Each end of a through-beam light barrier hangs beside an upright, and this part joins the two. Take the beam's axis as the datum. The upright's flat face starts 20 mm to one side and is 40 mm wide, with a vertical slot 10 down its middle, 40 mm from the beam. The sensor's guard, 32 mm wide and up to 44 mm high, lies in front with its back in the plane of the part's front face; it has four M4 threads, 22 mm apart across and 25 mm in height. The sensor's lead leaves backward on the axis through a Ø6 bush. A hand wiping the sensor may push with 120 N along the beam. The station stands in graphite dust in a clean room, and 300 are needed each year.

Guard and upright face the same plane, so a flat plate is enough: laser-cut 3 mm S355, deburred and powder-coated yellow.

It measures 70 x 40 mm and reaches from 16 mm beyond the beam, the guard's edge, to 54 mm on the upright. Two Ø5.5 holes, 26 mm apart on the slot's line, take M5 screws into slot nuts. Two screws keep the plate from turning, and the slot lets the beam's height be set.

Four Ø4.5 holes match the guard. Their screw heads lie behind the plate and end 14.5 mm from the axis, 5.5 short of the upright. A Ø8 hole on the axis passes the lead's bush.

A 120 N push acts 40 mm from the M5 holes, where 29 mm of width is left: 4,800 / (29 x 3² / 6) = 110 MPa, a third of the yield.

CAD program (build123d, mm):

```python
"""Sensor plate. The beam passes through the origin; +x points to the upright's slot."""

from build123d import *

PROFILE = 40
HALF = PROFILE / 2
DEPTH = 330
POST_Y = DEPTH / 2 - HALF
FEED_BORE = 8
SENSOR_Y = -185
GUARD_W = 32
GUARD_H = 40
GUARD_HOLES = (22, 25)
PLATE_T, PLATE_R, SENSOR_PLATE_L, SENSOR_PLATE_HOLES = 3, 2, 70, 26
CLEAR = {3: 3.4, 4: 4.5, 5: 5.5, 6: 6.6, 8: 9}
SENSOR_REACH = -SENSOR_Y - POST_Y

with BuildPart() as part:
    with BuildSketch():
        with Locations(((SENSOR_PLATE_L - GUARD_W) / 2, 0)):
            RectangleRounded(SENSOR_PLATE_L, GUARD_H, PLATE_R)
    extrude(amount=PLATE_T)
    Hole(FEED_BORE / 2)  # for the lead
    with GridLocations(*GUARD_HOLES, 2, 2):
        Hole(CLEAR[4] / 2)
    with Locations((SENSOR_REACH, 0)), GridLocations(0, SENSOR_PLATE_HOLES, 1, 2):
        Hole(CLEAR[5] / 2)

result = part.part
```
